- Main housing of a hydraulic reversing valve; 3,000 a year.
- Datum, in mm: mounting face z = 0, below the spool's mid-position; y runs along the spool.
- Manifold: ISO 4401-08, pattern point (77, 46.05) at the datum, pattern x along y. Six M12 × 75 bolts enter it by 14. Two 6 × 16 spring pins locate it. It must blank port X, which the body joins to the pilot's feed after the orifice plug.
- Spool: diameter 34.98, axis z = 59, moves 12 each way. Lands lie 15.5 to 30 and 63 to 85 from its middle, both sides. Galleries run T, A, P, B, T toward +y; P is shut in mid-stroke.
- End covers: y = ±89, four M10 screws each on a 49 square about the axis.
- Pilot valve: z = 128, ISO 4401-03, point (21.5, 15.5) above the datum. P feeds it through an M6 taper orifice plug; its A and B feed the −y and +y spool ends; it drains to Y.
- Identity plate: 88 × 28, on the foot's −x side, centred at y = −1.5, z = 20; two 2.5 × 6 drive rivets, 74 apart along y.
- Mineral oil: 315 bar, tank side 206.

The oil must cross the spool in five places and return to one T port. Cutters cannot reach such passages, so I sand cast the body in GJL-300 on a core.

The galleries are 13 mm wide at 25 mm pitch, with 12 mm of iron between them. P's neighbours start 18.5 mm from the middle and the spool's neck ends at 15.5, so P is sealed by 3 mm in mid-stroke. A cored arch joins the outer galleries.

The bore is honed to 35 mm, 0.02 over the spool. Bolt seats at z = 61 give the 14 mm of thread. A 43 mm mouth at each end meets a slanted drilling from the pilot's lines. Three line drillings start from the ends and have 6 mm seats for ball expanders.

The casting has draft, and 3 mm of stock on the mounting, pilot and cover faces.

The model, in build123d:

```python
"""Body."""

from math import radians, tan
from build123d import *

UP, DOWN, BACK, FRONT = (0, 0, 1), (0, 0, -1), (0, 1, 0), (0, -1, 0)
STANDING = (Align.CENTER, Align.CENTER, Align.MIN)
ENDS = (-1, 1)
OUTWARD = {-1: Rot(90, 0, 0), 1: Rot(-90, 0, 180)}  # z points out of that end, and y up
DRAFT = 1
LEAN = tan(radians(DRAFT))
M5 = (5, 0.8)
M6 = (6, 1)
M10 = (10, 1.5)
RUN_OUT = 3


def size_08(x, y):
    return y - 46.05, x - 77


def size_03(x, y):
    return y - 15.5, x - 21.5


BOLTS = [size_08(x, 0) for x in (0, 53.2, 130.2)] + [size_08(x, 92.1) for x in (0, 77, 130.2)]
PORTS = {"T": size_08(29.4, 17.5), "A": size_08(53.2, 74.6), "P": size_08(77, 17.5), "B": size_08(100.8, 74.6)}
XY_PORTS = [size_08(17.5, 73), size_08(112.7, 19)]
PINS = [size_08(94.5, -4.8), size_08(29.4, 92.1)]
BOLT_D, BOLT_SEAT_D, BOLT_SEAT_Z = 13.5, 20, 61  # M12 x 75 bolts enter the subplate by 14
PORT_D, PORT_DEPTH = 25, 14
PORT_RECESS_D, XY_RECESS_D, RECESS_DEPTH = 33.5, 25.5, 2.7
PIN_D = 6
PIN_DEPTH = 10.5
PILOT_SCREWS = [size_03(0, 0), size_03(40.5, -0.75), size_03(40.5, 31.75), size_03(0, 31)]
PILOT_PORTS = {"T": size_03(21.5, 5.1), "A": size_03(12.7, 15.5), "P": size_03(21.5, 25.9), "B": size_03(30.2, 15.5)}
PILOT_PIN = size_03(33, 31.75)
PAD_PORT_D, PAD_SPOT, PAD_THREAD, PAD_PIN_D, PAD_PIN_DEPTH = 7, 2, 10, 4, 5
FOOT_W, FOOT_L, FOOT_H, FOOT_Y, FOOT_R = 113, 153.5, 62, -11.9, 11
TOES, TOE_ROOT_R = [(77, 16), (-72, 20)], 12  # centre and radius of the lobes under the covers
BODY_END, BODY_W, AXIS_Z, NECK_Z, LEDGE_Z = 89, 70, 59, 24, 22.5
PAD_Z, PAD_W, PAD_END, SHOULDER_Z, EAVES_Z, PAD_ROOT_Z = 128, 50, 74, 97, 112, 122
BAND_Y, BAND_L, BAND_ARC = -50, 26, [(51, AXIS_Z), (47.5, 82), (30, 111)]
BOSSES = [(-54, 13, 49, 121), (-39.5, -48, 12, 121), (44.5, -53, 17, 115), (45, -23, 13, 114),
          (45, 20, 14, 112)]  # outer x, y, length, top
RIDGE_X, RIDGE_Y, RIDGE_Z = (-30.5, 33.5), (-11, 73), 126
STOCK = 3  # on the faces that are machined
BORE_D = 35
MOUTH_D = 43
MOUTH_DEPTH = 7
GALLERY_D, GALLERY_W, GALLERY_PITCH, CORE_R = 46, 13, 25, 4.5
GALLERIES = [n * GALLERY_PITCH for n in range(-2, 3)]  # T, A, P, B, T
ARCH_X, ARCH_Z, ARCH_R, LEG_D, LEG_Z = (-16, 10), (91, 106), 3, 21, 4
LEG_SECTIONS = [(30, 23, 23, 19), (44, 17, 30, 12.6), (62, 7, 30, 12.6)]
RISER_W, RISER_FOOT, RISER_HEAD = 10, (16, 65), (24, 98)
SHIFT_LINE_Z, DRAIN_LINE_X, DRAIN_LINE_Z = 116, -24, 103.5
PLUG_D = 6
PLUG_L = 6.5
PLUG_POCKET_W, PLUG_POCKET_R, PLUG_POCKET_FLARE = 14.5, 2, 15
X_HOLE, Y_HOLE, LINK_D = (29.5, -57), (-29, 35.5), 5
LINE_D, X_LINK_D, X_JOINT_Z, Y_JOINT_Y, SHIFT_JOINT_Y = 5.2, 4, 68, 39, 58
FEED_ANGLE, FEED_DEPTH, FEED_MOUTH_D, FEED_MOUTH, FEED_THREAD = 24, 32, 6.2, 11, 19
PLATE_Y = -1.5
PLATE_Z = 20
RIVET_D = 2.5
RIVET_DEPTH = 7
RIVETS = [(-37, 0), (37, 0)]
PLATE_SEAT = Plane((-FOOT_W / 2 - PLATE_Z * LEAN, PLATE_Y, PLATE_Z), x_dir=FRONT, z_dir=(-1, 0, -LEAN))
COVER_SCREWS = [(x * 24.5, y * 24.5) for x in ENDS for y in ENDS]
COVER_THREAD = 21
COVER_RUN_OUT = 1.5  # pitches; a short core hole keeps clear of the cored leg to port T


def shoulder(z):
    """How far from the body's middle the floor of a plug's pocket lies."""
    return round(BODY_END - (BODY_END - PAD_END) * (z + 6 - SHOULDER_Z) / (PAD_Z - SHOULDER_Z))


PLUGS = {end: [(0, end * shoulder(SHIFT_LINE_Z), SHIFT_LINE_Z)] for end in ENDS}
PLUGS[-1].append((DRAIN_LINE_X, -shoulder(DRAIN_LINE_Z), DRAIN_LINE_Z))
FEED = Plane(Pos(*PILOT_PORTS["P"], PAD_Z) * Rot(0, 180 - FEED_ANGLE, 0))  # z points down the drilling
LINES = [(PLUGS[-1][0], (*PILOT_PORTS["A"], SHIFT_LINE_Z), LINE_D), (PLUGS[1][0], (*PILOT_PORTS["B"], SHIFT_LINE_Z), LINE_D),
         (PLUGS[-1][1], (DRAIN_LINE_X, Y_JOINT_Y + LINK_D, DRAIN_LINE_Z), LINE_D),
         ((*X_HOLE, RECESS_DEPTH), (*X_HOLE, X_JOINT_Z + X_LINK_D), LINK_D)]
LINKS = [*[((0, end * (BODY_END - MOUTH_DEPTH), AXIS_Z + MOUTH_D / 2), (0, end * SHIFT_JOINT_Y, SHIFT_LINE_Z), LINK_D)
           for end in ENDS],
         ((*PILOT_PORTS["P"], PAD_Z), (*X_HOLE, X_JOINT_Z), X_LINK_D),
         ((*Y_HOLE, RECESS_DEPTH), (DRAIN_LINE_X, Y_JOINT_Y, DRAIN_LINE_Z), LINK_D),
         ((*PILOT_PORTS["T"], PAD_Z), (DRAIN_LINE_X, 0, DRAIN_LINE_Z), LINK_D)]
LINK_LEAD = 4  # a slanted drill cuts from this far before its axis meets the face


def at(places, z):
    return [(x, y, z) for x, y in places]


def bore(places, way, d, depth):
    """Cuts a round hole at each place of the part being built."""
    with Locations(*[Plane(place, z_dir=way) for place in places]):
        Cylinder(d / 2, depth, align=STANDING, mode=Mode.SUBTRACT)


def tapped(places, way, size, depth, run_out=RUN_OUT):
    """A blind thread of size (diameter, pitch), with its core hole run_out pitches deeper."""
    d, pitch = size
    bore(places, way, d, depth)
    bore(places, way, d - pitch, depth + run_out * pitch)


def block(x, y, z, mode=Mode.ADD):
    """A box between two values on each axis."""
    with Locations((sum(x) / 2, sum(y) / 2, sum(z) / 2)):
        Box(abs(x[1] - x[0]), abs(y[1] - y[0]), abs(z[1] - z[0]), mode=mode)


def mirrored(half):
    return half + [(-u, v) for u, v in reversed(half)]


def drafted(outline, start, end, angle):
    """An outline on the level start, drawn to the level end and narrowing on the way."""
    with BuildPart() as piece:
        with BuildSketch(Plane.XY.offset(start)):
            add(outline)
        extrude(amount=end - start)
        sides = piece.faces().filter_by(Plane.XY, reverse=True)
        draft(sides, Plane((0, 0, start), z_dir=UP if end > start else DOWN), angle)
    return piece.part


def foot_outline(grow=0):
    with BuildSketch() as foot:
        with Locations((0, FOOT_Y)):
            RectangleRounded(FOOT_W + 2 * grow, FOOT_L + 2 * grow, FOOT_R + grow)
        for y, radius in TOES:
            with Locations((0, y / 2)):
                SlotCenterToCenter(abs(y), 2 * (radius + grow), rotation=90)
        roots = [v for v in foot.vertices() if abs(v.X) < 25 and abs(abs(v.Y - FOOT_Y) - FOOT_L / 2 - grow) < 0.01]
        fillet(roots, TOE_ROOT_R - grow)
    return foot.sketch


def rounded_boss(x, y, base, top):
    with BuildSketch() as plan:
        with Locations((sum(x) / 2, sum(y) / 2)):
            RectangleRounded(abs(x[1] - x[0]), y[1] - y[0], 3)
    with BuildPart() as boss:
        add(drafted(plan.sketch, base, top, DRAFT))
        fillet(boss.edges().group_by(Axis.Z)[-1], 2)
    return boss.part


def plug_pocket():
    """A U in the shoulder, open toward the cope, gives the drill a square start."""
    with BuildSketch() as floor:
        with Locations((0, PLUG_POCKET_W / 2)):
            SlotCenterToCenter(PLUG_POCKET_W, PLUG_POCKET_W, rotation=90)
    with BuildPart() as pocket:
        add(drafted(floor.sketch, 0, PLUG_POCKET_W, -PLUG_POCKET_FLARE))
        fillet(pocket.edges().group_by(Axis.Z)[0], PLUG_POCKET_R)
    return Rot(-DRAFT, 0, 0) * pocket.part


def body_casting():
    """The outside of the body as cast, parted on the spool's axis."""
    half, top, end = BODY_W / 2, PAD_Z + STOCK, BODY_END + STOCK
    slope = (BODY_END - PAD_END) / (PAD_Z - SHOULDER_Z)
    with BuildPart() as barrel:
        with BuildSketch(Plane.XZ) as section:
            Polygon(*mirrored([(half - (AXIS_Z - NECK_Z) * LEAN, NECK_Z), (half, AXIS_Z),
                               (half - (EAVES_Z - AXIS_Z) * LEAN, EAVES_Z), (PAD_W / 2 + 1, PAD_ROOT_Z),
                               (PAD_W / 2, top)]), align=None)
            fillet([v for v in section.vertices() if round(v.Y) in (NECK_Z, EAVES_Z, PAD_ROOT_Z)], 4)
        extrude(amount=end + 2, both=True)
        with BuildSketch(Plane.YZ):
            Polygon(*mirrored([(end, LEDGE_Z), (end + 1, AXIS_Z), (end, SHOULDER_Z - STOCK / slope),
                               (PAD_END - STOCK * slope, top)]), align=None)
        extrude(amount=BODY_W, both=True, mode=Mode.INTERSECT)
    with BuildPart() as band:  # swells round the near tank gallery
        with BuildSketch(Plane.XZ.offset(-BAND_Y)):
            with BuildLine():
                right = ThreePointArc(*BAND_ARC)
                left = ThreePointArc(*[(-x, z) for x, z in BAND_ARC])
                Line(right @ 0, left @ 0)
                Line(right @ 1, left @ 1)
            make_face()
        extrude(amount=BAND_L / 2, both=True)
        draft(band.faces().filter_by(Axis.Y), Plane.XY.offset(AXIS_Z), DRAFT)
        fillet(band.edges().filter_by(GeomType.LINE, reverse=True), 3)
    parting, foot = Plane.XY.offset(AXIS_Z), foot_outline(AXIS_Z * LEAN)
    with BuildPart() as deck:
        add(drafted(foot, AXIS_Z, FOOT_H, DRAFT))
        fillet(deck.edges().group_by(Axis.Z)[-1], 1.2)
    bosses = [rounded_boss((0, x), (y - length / 2, y + length / 2), AXIS_Z, height) for x, y, length, height in BOSSES]
    pockets = [Pos(place) * OUTWARD[end] * plug_pocket() for end in ENDS for place in PLUGS[end]]
    with BuildPart() as casting:
        add(barrel.part.split(parting, Keep.TOP))
        for lump in [band.part, *bosses]:
            add(lump)
            fillet([e for e in casting.edges(Select.NEW) if e.center().Z > FOOT_H], 2.5)
        add(deck.part)
        fillet([e for e in casting.edges(Select.NEW) if abs(e.center().Z - FOOT_H) < 0.01 and abs(e.center().X) > half - 1], 2)
        add(rounded_boss(RIDGE_X, RIDGE_Y, SHOULDER_Z, RIDGE_Z))
        add([barrel.part.split(parting, Keep.BOTTOM), drafted(foot, AXIS_Z, -STOCK, DRAFT)])
        add(pockets, mode=Mode.SUBTRACT)
    return casting.part


def arch_outline(span, width, inner, outer, radius):
    with BuildSketch() as arch:
        RectangleRounded(2 * span + width, 2 * outer, radius + width)
        RectangleRounded(2 * span - width, 2 * inner, radius, mode=Mode.SUBTRACT)
        split(bisect_by=Plane.ZX)
    return arch.sketch


def leg_outline(length=LEG_D, width=LEG_D):
    with BuildSketch() as leg:
        RectangleRounded(length, width, width / 2 - 0.5)
    return leg.sketch


def body_core():
    """Five galleries, their legs to the ports, the tank arch and the riser that feeds the pilot"""
    with BuildPart() as core:
        with BuildSketch(Plane.YZ.offset(ARCH_X[0])):
            with Locations((0, AXIS_Z)):
                add(arch_outline(GALLERIES[-1], GALLERY_W, ARCH_Z[0] - AXIS_Z, ARCH_Z[1] - AXIS_Z, 8))
        extrude(amount=ARCH_X[1] - ARCH_X[0])
        fillet([e for e in core.edges().filter_by(Plane.YZ) if e.center().Z > AXIS_Z + 1], ARCH_R)
        for y, name in zip(GALLERIES, "TAPBT"):
            with BuildPart() as gallery:
                with BuildSketch(Plane.XZ.offset(-y)) as outline:
                    with Locations((0, AXIS_Z)):
                        Circle(GALLERY_D / 2)
                    if name == "P":
                        SlotCenterPoint((Vector(RISER_FOOT) + Vector(RISER_HEAD)) / 2, RISER_HEAD, RISER_W)
                        fillet([v for v in outline.vertices() if 1 < v.Y - AXIS_Z < GALLERY_D / 2], RISER_W / 2)
                extrude(amount=GALLERY_W / 2, both=True)
                fillet(gallery.edges().filter_by(Plane.XZ), CORE_R)
        for port, y in zip(PORTS.values(), GALLERIES):
            with BuildSketch(Pos(*port, LEG_Z)):
                add(leg_outline())
            for z, x, length, width in LEG_SECTIONS:
                with BuildSketch(Pos(x if port[0] > 0 else -x, y, z)):
                    add(leg_outline(length, width))
            loft(ruled=True)
    return core.part


def pilot_drillings():
    for holes, lead in ((LINES, 0), (LINKS, LINK_LEAD)):
        for start, stop, d in holes:
            run = Vector(stop) - Vector(start)
            yield Vector(start) - run.normalized() * lead, run.normalized(), d, run.length + lead


with BuildPart() as body:
    add(body_casting())
    block((-FOOT_W, FOOT_W), (-FOOT_L, FOOT_L), (0, PAD_Z), Mode.INTERSECT)
    add(body_core(), mode=Mode.SUBTRACT)
    bore([(0, -FOOT_L, AXIS_Z)], BACK, BORE_D, 2 * FOOT_L)
    for end in ENDS:
        face, inward = end * BODY_END, (0, -end, 0)
        block((-FOOT_W, FOOT_W), (face, 2 * face), (LEDGE_Z, PAD_Z), Mode.SUBTRACT)
        bore([(0, face, AXIS_Z)], inward, MOUTH_D, MOUTH_DEPTH)
        tapped([(x, face, AXIS_Z + z) for x, z in COVER_SCREWS], inward, M10, COVER_THREAD, COVER_RUN_OUT)
        bore([(x, y + end, z) for x, y, z in PLUGS[end]], inward, PLUG_D, PLUG_L + 1)
    bore(at(BOLTS, 0), UP, BOLT_D, FOOT_H)
    bore(at(BOLTS, BOLT_SEAT_Z), UP, BOLT_SEAT_D, FOOT_H)
    bore(at(PORTS.values(), 0), UP, PORT_D, PORT_DEPTH)
    bore(at(PORTS.values(), 0), UP, PORT_RECESS_D, RECESS_DEPTH)
    bore(at(XY_PORTS, 0), UP, XY_RECESS_D, RECESS_DEPTH)
    bore(at(PINS, 0), UP, PIN_D, PIN_DEPTH)
    tapped(at(PILOT_SCREWS, PAD_Z), DOWN, M5, PAD_THREAD)
    bore(at([PILOT_PIN], PAD_Z), DOWN, PAD_PIN_D, PAD_PIN_DEPTH)
    for name, port in PILOT_PORTS.items():
        bore(at([port], PAD_Z), DOWN, PAD_PORT_D, PAD_SPOT + (PAD_Z - SHIFT_LINE_Z if name in "AB" else 0))
    for d, depth in ((FEED_MOUTH_D, FEED_MOUTH), (M6[0], FEED_THREAD), (LINK_D, FEED_DEPTH)):
        bore([FEED.origin], FEED.z_dir, d, depth)
    for start, way, d, depth in pilot_drillings():
        bore([start], way, d, depth)
    bore([PLATE_SEAT.from_local_coords(p) for p in RIVETS], -PLATE_SEAT.z_dir, RIVET_D, RIVET_DEPTH)

result = body.part
```
